Water leaves a ring of guide vanes flowing inward and must turn down to a propeller runner. This part forms the inner wall of that turn. Heights are from the roof of the vane passage.

- The head cover's underside is at +21.75 mm, with six M8 threads on 368 mm.
- The stay ring round the part has a 400 mm bore. The part must lift out through it with the cover.
- The vanes' free tails reach in to radius 151 mm, with their tops at −1.5 mm.
- The bearing housing, 110 mm across, passes through the middle and ends at −68 mm. A seal plate and the runner's hub carry on below it at the same diameter.
- Up to 0.31 m³/s passes the 0.040 m² runner annulus at 7.75 m/s. That is 30 kPa of velocity pressure, which can load the part with up to 3.4 kN, up or down.
- The case is proved at 1.5 bar.
- It stays under river water.
- Quantity: 100 a year.

I shape the water face first. It stays flat from the rim in to radius 129 mm, past the vane tails, so the 1.5 mm gap over them is even. A 70 mm radius then turns it straight down, ending at radius 59 mm beside the housing.

The shape is a thin shell 398 mm across and 92 mm high. Turned from solid it would be mostly chips, so it's sand cast in iron on a core. The water face, bore and rim are turned; the back stays as cast.

The wall is 6 mm over most of the shell. It needn't hold the case pressure, as water gets in behind it through the 0.25 mm gap round the housing. Only the velocity pressure is left, and six M8 screws share that at 3,400 / 6 = 570 N each. The rim thickens to 21.75 mm to reach the cover, and the screw heads are countersunk into the water face.

The part in FreeCAD (millimetres):

```python
"""Flow cone."""

import math
import FreeCAD as App
import Part
from FreeCAD import Vector

PLATE_32 = 31.75
CAST_FILLET = 3
RING_TOP = 376
VANE_TOP = RING_TOP - PLATE_32
COVER_Z = 366
COVER_SPIGOT_D = 400
HOUSING_D = 110
CONE_R, CONE_WALL, CONE_LIP, CONE_LEDGE_R, CONE_PAD, CONE_BLEND, CONE_CIRCLE, CONE_SCREWS = 70, 6, 4, 62, 30, 18, 368, 6
CLEAR = {4: 4.5, 5: 5.5, 6: 6.6, 8: 9, 10: 11, 12: 13.5, 16: 17.5}


def circle_of(count, d):
    """Places evenly round the shaft."""
    return [App.Rotation(Vector(0, 0, 1), 360 / count * k).multVec(Vector(d / 2, 0, 0)) for k in range(count)]


def arc_edge(centre, radius, start, end):
    """An arc in the XZ plane, between two angles in degrees from +X towards +Z."""
    points = []
    for angle in (start, (start + end) / 2, end):
        a = math.radians(angle)
        points.append(centre + Vector(radius * math.cos(a), 0, radius * math.sin(a)))
    return Part.Arc(*points).toShape()


def countersunk(d, depth):
    """A screw hole's cutter, from its countersink at the origin upwards."""
    head, hole = 1.12 * d, CLEAR[d] / 2
    section = Part.makePolygon([
        Vector(0, 0, 0),
        Vector(head, 0, 0),
        Vector(hole, 0, head - hole),
        Vector(hole, 0, depth),
        Vector(0, 0, depth),
        Vector(0, 0, 0),
    ])
    return Part.Face(section).revolve(Vector(0, 0, 0), Vector(0, 0, 1), 360)


def cone_back(bore):
    """The flow cone's back, which stays as cast: from its pad over the knee down to a ledge round a bore of that radius."""
    knee = HOUSING_D / 2 + CONE_LIP + CONE_R
    blend_start = COVER_SPIGOT_D / 2 - CONE_PAD - CONE_BLEND
    rise = COVER_Z - VANE_TOP - CONE_WALL
    blend_r = (CONE_BLEND**2 + rise**2) / (2 * rise)
    blend_end = math.degrees(math.atan2(rise - blend_r, CONE_BLEND))
    blend = arc_edge(Vector(blend_start, 0, CONE_WALL + blend_r), blend_r, blend_end, -90)
    flat = Part.makeLine(Vector(blend_start, 0, CONE_WALL), Vector(knee, 0, CONE_WALL))

    outer_r = CONE_R + CONE_WALL
    sweep = math.asin((knee - CONE_LEDGE_R) / outer_r)
    turn = math.degrees(sweep)
    centre = Vector(knee, 0, -CONE_R)
    arc = arc_edge(centre, outer_r, 90, 90 + turn)

    # the cast fillet runs on from the arc and ends level
    reach = outer_r + CAST_FILLET
    fall_centre = centre + Vector(-reach * math.sin(sweep), 0, reach * math.cos(sweep))
    fall = arc_edge(fall_centre, CAST_FILLET, turn - 90, -90)
    fall_end = fall_centre - Vector(0, 0, CAST_FILLET)
    ledge = Part.makeLine(fall_end, Vector(bore, 0, fall_end.z))
    return [blend, flat, arc, fall, ledge]


rim, bore, pad, top = COVER_SPIGOT_D / 2 - 1, HOUSING_D / 2 + 0.25, COVER_SPIGOT_D / 2 - CONE_PAD, COVER_Z - VANE_TOP
knee = HOUSING_D / 2 + CONE_LIP + CONE_R

back = cone_back(bore)
lip = Part.makePolygon([
    back[-1].Vertexes[-1].Point,
    Vector(bore, 0, -CONE_R),
    Vector(knee - CONE_R, 0, -CONE_R),
])
front = arc_edge(Vector(knee, 0, -CONE_R), CONE_R, 180, 90)
flange = Part.makePolygon([
    Vector(knee, 0, 0),
    Vector(rim, 0, 0),
    Vector(rim, 0, top),
    Vector(pad, 0, top),
])
profile = Part.Wire(back + lip.Edges + [front] + flange.Edges)
flow = Part.Face(profile).revolve(Vector(0, 0, 0), Vector(0, 0, 1), 360)

screw = countersunk(8, top)
flow = flow.cut([screw.translated(place) for place in circle_of(CONE_SCREWS, CONE_CIRCLE)])

result = flow
Part.show(result)
```
